- Covers the encoder, plugs and wire loops on the back of a robot's wrist.
- Datum: the wrist's pivot, which runs along y. The cap sits 36 mm behind it, on a 46 (x) × 56 (y) mm metal plate with a gasket between.
- Four M3 × 16 screws at (±17, ±23) pass through the plate, 4 mm, into the wrist beneath.
- Wire loops rise to 19 mm above the seat near the middle.
- The wrist turns ±120° between two cheeks 58.6 mm apart. 58 mm behind the pivot the fork closes, except for a hollow 43 mm wide at its mouth and 10 mm deep, with rounded corners.
- Polishing dust and splashes. It comes off for service.
- 400 a year.

The wires want height and the fork denies it at the corners, so the cap steps in as it rises. A sloping skirt covers the 46 × 56 plate. Above it stands a narrower block with bevelled edges, 22 mm high in all.

The highest corners sweep a radius of about 61 mm, past the fork's 58. They are only 31 mm apart across the fork, so they pass through the 43 mm hollow. Inside, the 1.8 mm wall leaves 20 mm for the wires.

A thin closed shell with drafted sides suits moulding. PC-ABS is tough, and this grade resists flame, as a cover over wiring should.

The screws pass down four bosses, with their heads on a 4 mm land in deep wells. Land, gasket and plate take 8.8 mm, so 7.2 mm of thread is left for the wrist. Five slim fins run down each end of the skirt.

The model, in build123d:

```python
"""Wrist cap. z runs back from the pivot. It is drawn straight on the plate, at z = 35; in place the squeezed gasket lifts it by 0.8."""

import math
from build123d import *

CLEAR = {2: 2.4, 2.5: 2.9, 3: 3.4, 4: 4.5, 5: 5.5, 6: 6.6, 8: 9, 10: 11}
DRAFT = 1.5
SLOPE = math.tan(math.radians(DRAFT))
DOWN = (Align.CENTER, Align.CENTER, Align.MAX)
WAYS = {"+X": (1, 0, 0), "-X": (-1, 0, 0), "+Y": (0, 1, 0), "-Y": (0, -1, 0), "+Z": (0, 0, 1), "-Z": (0, 0, -1)}


def grid(us, vs):
    return [(u, v) for u in us for v in vs]


def point(way, at, spot):
    u, v = spot
    return {"X": (at, u, v), "Y": (u, at, v), "Z": (u, v, at)}[way[1]]


def on(way, at, spot=(0, 0), x=None):
    """A place on a face, with z along the way that the face looks."""
    return Location(Plane(point(way, at, spot), x_dir=WAYS[x or ("+Y" if way[1] == "X" else "+X")], z_dir=WAYS[way]))


def panel(us, vs, radius, plane=Plane.XY, inset=0):
    """A rounded rectangle between two pairs of coordinates."""
    with BuildSketch(plane) as sketch:
        with Locations((sum(us) / 2, sum(vs) / 2)):
            RectangleRounded(us[1] - us[0] - 2 * inset, vs[1] - vs[0] - 2 * inset, max(radius - inset, 1))
    return sketch.sketch


def boss(way, at, spot, d, height, mode=Mode.ADD):
    """A drafted boss whose top, d across, lies at `at`."""
    with Locations(on(way, at, spot)):
        Cone(d / 2 + SLOPE * height, d / 2, height, align=DOWN, mode=mode)


def cut_cones(way, at, spots, d, height):
    """Drafted: the screw bosses in a cover's hollow, and the wells for the heads in the bosses."""
    for spot in spots:
        boss(way, at, spot, d, height, Mode.SUBTRACT)


WRIST_Y = 28
WRIST_TOP = 31
CAP_SPOTS = grid((-17, 17), (-23, 23))
SHIELD = ((-23, 23), (-WRIST_Y, WRIST_Y), 5)
SHIELD_T = 4
SHIELD_TOP = WRIST_TOP + SHIELD_T
CAP_SKIRT, CAP_BLOCK = [(SHIELD_TOP, 0, 0), (43, 0.4, 1), (49, 0.8, 5)], [(49, 1.6, 6.2), (53.5, 1.9, 6.5), (57, 4.5, 12.5)]
CAP_LAND, CAP_WALL = 4, 1.8
CAP_RIB_XS, CAP_RIB_W, CAP_RIB_H = range(-10, 11, 5), 1.8, 13


def cap_shape(wall=0):
    (x0, x1), (y0, y1), radius = SHIELD
    with BuildPart() as part:
        for rows in (CAP_SKIRT, CAP_BLOCK):
            loft([panel((x0 + a, x1 - a), (y0 + b, y1 - b), radius, Plane.XY.offset(z - wall * min(b / CAP_SKIRT[-1][2], 1)), wall) for z, a, b in rows], ruled=True)
    return part.part


def wrist_cap_room():
    with BuildPart() as part:
        add(cap_shape(CAP_WALL))
        cut_cones("-Z", SHIELD_TOP, CAP_SPOTS, 9, 25)
    return part.part


with BuildPart() as part:
    add(cap_shape())
    with BuildSketch(Plane.XY.offset(SHIELD_TOP)):  # fins on the skirt
        with Locations(*grid(CAP_RIB_XS, [0])):
            Rectangle(CAP_RIB_W, 2 * WRIST_Y - 0.4)
    extrude(amount=CAP_RIB_H, taper=DRAFT)
    add(wrist_cap_room(), mode=Mode.SUBTRACT)
    cut_cones("-Z", SHIELD_TOP + CAP_LAND, CAP_SPOTS, 6, 25)
    cut_cones("-Z", SHIELD_TOP, CAP_SPOTS, CLEAR[3], CAP_LAND)

result = part.part
```
